- Closes the encoder's chamber at the rear of a servo motor, against hosing and brief immersion, and comes off for service.
- Datum: the seat in the end shield, z = 0, outward positive, on the motor's axis.
- Shield: recess 54.5 across and 3.4 deep; nothing may stand out of it. Below the seat, a bore of 52.3 for 2.3 mm, then 49.8 to 3.5 deep.
- O-ring 49 x 1.8 lies in the wider bore.
- M2 threads at (12.2, 25.9) and each quarter turn, with 2.65 mm of room round each; screw heads are 1.7 high with washers.
- At 0° and 270° the recess has slots 5.2 wide, with notches for a blade from radius 27.4.
- Inside, a steel screen, 44.6 x 0.8, is bonded on; a socket on the board reaches z = -0.75.
- About 100 °C. 100,000 a year.

The cover carries almost no load, so I mould it in PBT-GF30, which keeps its size when warm and wet. A gate in the middle fills it evenly and helps the sealing plug stay round.

The plug is 49.6 mm across. In the 52.3 bore it leaves 1.35 mm for the 1.8 mm cord, a squeeze of 25%, and it reaches 3.3 mm down, into the 49.8 bore that centres it.

The flange is 54 mm across and 1.6 thick. With the screw heads that makes 3.3 mm, just under the recess's edge. Four ears carry the screws outside the O-ring. The middle rises to 3.4 mm, flush with the shield, and its underside lies at 1.8. The screen bonded there ends at z = 1.0, which clears the socket by 1.75.

Two tabs, 4 mm wide, reach out to a radius of 29.2 over the notches, so a blade can lift the cover against the grip of its ring.

The model, in FreeCAD:

```python
"""Encoder cover."""

import math
import FreeCAD as App
import Part
from FreeCAD import Vector

DRAFT = 1
LEAD_IN = 0.4
SHIELD_L = 16
COVER_SEAT = 12.6
COVER_SCREW_XY = (12.2, 25.9)
PRY_ANGLES = (0, 270)
PRY_TAB = (29.2, 4)
COVER_D = 54
COVER_T = 1.6
COVER_EAR_R = 2.4
COVER_WALL = 1.6
COVER_PLUG_D = 49.6
COVER_PLUG_L = 3.3
COVER_H = SHIELD_L - COVER_SEAT
M2_CLEAR = 2.4


def polar(r, degrees):
    return r * math.cos(math.radians(degrees)), r * math.sin(math.radians(degrees))


def turned_by(point, degrees):
    c, s = polar(1, degrees)
    return point[0] * c - point[1] * s, point[0] * s + point[1] * c


def pinwheel(point):
    return [turned_by(point, 90 * k) for k in range(4)]


def half_section(*corners):
    """The half section of a round piece, from corners (diameter, z)."""
    points = [Vector(d / 2, 0, z) for d, z in corners]
    return Part.Face(Part.makePolygon(points + points[:1]))


def round_piece(section, top, radius):
    """The half section revolved about z, its top edge rounded."""
    piece = section.revolve(Vector(0, 0, 0), Vector(0, 0, 1), 360)
    rim = [e for e in piece.Edges if isinstance(e.Curve, Part.Circle) and abs(e.CenterOfMass.z - top) < 1e-4]
    return piece.makeFillet(radius, rim)


def arc_outline(arcs, z):
    """A closed wire through arcs (centre, radius, start, end), with lines across the gaps."""
    curves = []
    for (x, y), radius, start, end in arcs:
        points = []
        for degrees in (start, (start + end) / 2, end):
            dx, dy = polar(radius, degrees)
            points.append(Vector(x + dx, y + dy, z))
        curves.append(points)
    edges = []
    for k, points in enumerate(curves):
        edges.append(Part.Arc(*points).toShape())
        following = curves[(k + 1) % len(curves)][0]
        if (following - points[2]).Length > 1e-6:
            edges.append(Part.LineSegment(points[2], following).toShape())
    return Part.Wire(edges)


def cover_outline(z=0.0, inset=0.0):
    """A disc with four ears and two tabs."""
    reach, angle = math.hypot(*COVER_SCREW_XY), math.degrees(math.atan2(COVER_SCREW_XY[1], COVER_SCREW_XY[0]))
    disc_r, fillet_r, corner_r = COVER_D / 2, 1.2, 1
    tab_x, tab_y = PRY_TAB[0] - corner_r, PRY_TAB[1] / 2 - corner_r

    # Each lobe: its direction, half width and the arcs of its tip
    ear_tip = [((reach, 0), COVER_EAR_R - inset, -90, 90)]
    tab_tip = [((tab_x, -tab_y), corner_r - inset, -90, 0), ((tab_x, tab_y), corner_r - inset, 0, 90)]
    lobes = [(angle + 90 * k, COVER_EAR_R, ear_tip) for k in range(4)]
    lobes += [(a, PRY_TAB[1] / 2, tab_tip) for a in PRY_ANGLES]
    lobes.sort(key=lambda lobe: lobe[0])

    def spread(half_width):
        return math.degrees(math.asin((half_width + fillet_r) / (disc_r + fillet_r)))

    arcs = []
    for k, (a, half_width, tip) in enumerate(lobes):
        b = spread(half_width)
        arcs.append((polar(disc_r + fillet_r, a - b), fillet_r + inset, a + 180 - b, a + 90))
        arcs += [(turned_by(centre, a), radius, a + start, a + end) for centre, radius, start, end in tip]
        arcs.append((polar(disc_r + fillet_r, a + b), fillet_r + inset, a + 270, a + 180 + b))
        next_a, next_width, _ = lobes[(k + 1) % len(lobes)]
        if k == len(lobes) - 1:
            next_a += 360
        arcs.append(((0, 0), disc_r - inset, a + b, next_a - spread(next_width)))
    return arc_outline(arcs, z)


# The flange, its sides leaning in by the draft
lean = COVER_T * math.tan(math.radians(DRAFT))
flange = Part.makeLoft([cover_outline(), cover_outline(COVER_T, lean)], True, True)

plug, inside = COVER_PLUG_D, COVER_PLUG_D - 2 * COVER_WALL
body = round_piece(
    half_section(
        (0, -COVER_PLUG_L),
        (plug - 2 * LEAD_IN, -COVER_PLUG_L),
        (plug, LEAD_IN - COVER_PLUG_L),
        (plug, COVER_T),
        (plug - 1, COVER_H),
        (0, COVER_H),
    ),
    COVER_H,
    1.2,
)
hollow = round_piece(
    half_section(
        (0, -COVER_PLUG_L),
        (inside, -COVER_PLUG_L),
        (inside - 0.5, COVER_H - COVER_WALL),
        (0, COVER_H - COVER_WALL),
    ),
    COVER_H - COVER_WALL,
    0.5,
)
cover = flange.fuse(body).removeSplitter().cut(hollow)
for x, y in pinwheel(COVER_SCREW_XY):
    cover = cover.cut(Part.makeCylinder(M2_CLEAR / 2, COVER_T, Vector(x, y, 0)))

result = cover.removeSplitter()
Part.show(result)
```
